Torque from a hand lever has to reach a crank inside a narrow housing. Measured from the housing's middle plane, the lever's two cheeks, 2.28 mm thick, have their inner faces 10.8 mm to each side. The crank is 4.76 mm thick and lies from 1.5 mm right to 3.2 mm left. The right bearing is a 10 mm bore in the housing. At the left a loose round sleeve with a 10 mm bore, between crank and cheek, forms the other journal. The shaft is pushed in from the right. A 150 N pull on the grip, 107 mm out, gives 16.1 N·m. Cheeks and crank must not slip, and the cheeks must stay on for good. We need 3,000 a year.

Three plates must turn as one, so the shaft drives them all by a 7.5 mm square. If one cheek took the whole torque, the square would see 16,100 / (0.208 x 7.5³) = 183 MPa in shear, just within S355; normally the two cheeks share it.

It is turned from bar to 9.94 mm, and the square is milled from each end. That leaves a round length of 9.3 mm at the right, which is the journal and also a shoulder for the crank to seat against. The square's corners keep the 9.94 mm circle, so the sleeve at the left slides over them and stays centred.

The ends are peened over the cheeks to 11 mm, which clamps the stack without screws that could loosen. S355 is soft enough for that.

The part in OpenSCAD (millimetres):

```openscad
// Shaft.

$fn = 96;

GA11 = 3.04;
GA13 = 2.28;
SHAFT_BORE = 10;
SHAFT_D = 9.94;
SHAFT_FLATS = 7.5;
CHEEK_GAP = 21.6;
eps = 0.01;

end = CHEEK_GAP / 2 + GA13;

module shaft() {
    // round bar, with flats everywhere but on the journal
    intersection() {
        cylinder(d = SHAFT_D, h = 2 * (end + eps), center = true);
        union() {
            cube([SHAFT_FLATS, SHAFT_FLATS, 2 * end + 1], center = true);
            // right journal, up to the crank
            translate([0, 0, -CHEEK_GAP / 2])
                cylinder(d = SHAFT_D + 1, h = (CHEEK_GAP - GA11) / 2);
        }
    }
    // peened over the cheeks
    for (z = [end + 0.3, -end - 0.3])
        translate([0, 0, z])
            cylinder(r = SHAFT_BORE / 2 + 0.5, h = 0.6, center = true);
}

shaft();
```
